The black tail cover of a warehouse vehicle needs a bright orange shell round its lower part, so that people see it from the side and from behind. It lies against the cover's outside, whose walls lean in by 6 degrees. At the foot the cover is 550 mm wide and reaches 367 mm behind the axle line; the end is bowed at 559 mm radius and the corners are 67 mm. A wheel arch of 101 mm radius, centred on the axle line 21 mm above the foot, breaks each side. Buttons and sockets begin 32 mm above the foot at the tail. On the sides the wall is straight up to 129 mm beside the wheel, and a few mm less toward the tail. Volume: 800 a year.

The colour has to wrap three sides in one piece, so I mould a U-shaped shell in orange ABS. The wall is 3 mm. Its 6 degree lean matches the cover and serves as draft, so the mould opens straight up and down without slides.

Across the tail it is a 26 mm band, which stays 6 mm below the buttons. On the sides it rises to about 125 mm, where there is room to be seen. That upper edge falls by 1.5 degrees toward the tail, as the straight wall gets lower there. Side and band meet in an 18 mm radius, and the upper corner has 6 mm, so there is no sharp notch in a long thin shell.

Round the wheel the edge follows the arch at 102 mm and leaves a 1 mm gap, so the two mouldings never touch.

The part in CadQuery (millimetres):

```python
"""Rear trim. z = 0 is the floor, 74 mm below the trim's foot; y = 0 is the axle line, and the tail lies toward +y."""

import math
import cadquery as cq

HALF_WIDTH, HALF_LENGTH = 278, 370  # at the foot of the orange trim
BOW_R, CORNER_R = 562, 70
WAIST_Z, DECK_Z, LEAN = 74, 218, 6
TRIM = 3
BAND_REAR = 100
TRIM_TOP, TRIM_FALL = 200, 1.5  # the side panels' upper edge falls toward the ends, degrees
TRIM_END_REAR = 268
BLEND_REAR = 18
ARCH_Z = 95
ARCH_R = 101


def tan(angle):
    return math.tan(math.radians(angle))


def polar(radius, angle, about=(0, 0)):
    return about[0] + radius * math.cos(math.radians(angle)), about[1] + radius * math.sin(math.radians(angle))


def bowed(wide, long, bow, corner):
    """Straight sides, bowed ends, round corners."""
    x = wide / 2
    run = x - corner
    rise = math.sqrt((bow - corner) ** 2 - run**2)
    y = long / 2 - bow + rise  # where the straight side ends
    reach = bow / (bow - corner)
    bow_x, bow_y = run * reach, long / 2 - bow + rise * reach  # where the bow ends
    return (
        cq.Workplane("XY", origin=(0, 0, WAIST_Z))
        .moveTo(x, -y)
        .lineTo(x, y)
        .tangentArcPoint((bow_x, bow_y), relative=False)
        .threePointArc((0, long / 2), (-bow_x, bow_y))
        .tangentArcPoint((-x, y), relative=False)
        .lineTo(-x, -y)
        .tangentArcPoint((-bow_x, -bow_y), relative=False)
        .threePointArc((0, -long / 2), (bow_x, -bow_y))
        .tangentArcPoint((x, -y), relative=False)
        .close()
    )


def plan(inset):
    return bowed(2 * (HALF_WIDTH - inset), 2 * (HALF_LENGTH - inset), BOW_R - inset, CORNER_R - inset)


def arch_way(radius):
    """The wheel arch's outline, right across the vehicle; its legs spread by 1 degree."""
    knee = polar(radius, 1, (0, ARCH_Z))
    foot = knee[0] + knee[1] * tan(1)
    return (
        cq.Workplane("YZ", origin=(-HALF_WIDTH - 20, 0, 0))
        .moveTo(*knee)
        .threePointArc((0, ARCH_Z + radius), (-knee[0], knee[1]))
        .lineTo(-foot, 0)
        .lineTo(foot, 0)
        .close()
        .extrude(2 * (HALF_WIDTH + 20))
    )


band = BAND_REAR
end = TRIM_END_REAR
blend = BLEND_REAR

slant = (TRIM_TOP - band) * tan(LEAN)
top_end = (end - slant, TRIM_TOP - (end - slant) * tan(TRIM_FALL))
side = [(10, WAIST_Z), (400, WAIST_Z), (400, band), (end, band), top_end, (45, TRIM_TOP - 45 * tan(TRIM_FALL))]
view = (
    cq.Workplane("YZ", origin=(-HALF_WIDTH - 10, 0, 0))
    .polyline(side)
    .close()
    .extrude(2 * (HALF_WIDTH + 10))
    .edges("|X")
    .edges(cq.selectors.NearestToPointSelector((0, end, band)))
    .fillet(blend)
    .edges("|X")
    .edges(cq.selectors.NearestToPointSelector((0, *top_end)))
    .fillet(6)
)

height = DECK_Z - WAIST_Z
result = (
    plan(0)
    .extrude(height, taper=LEAN)
    .cut(plan(TRIM).extrude(height, taper=LEAN))
    .intersect(view)
    .cut(arch_way(ARCH_R + 1))
)
```
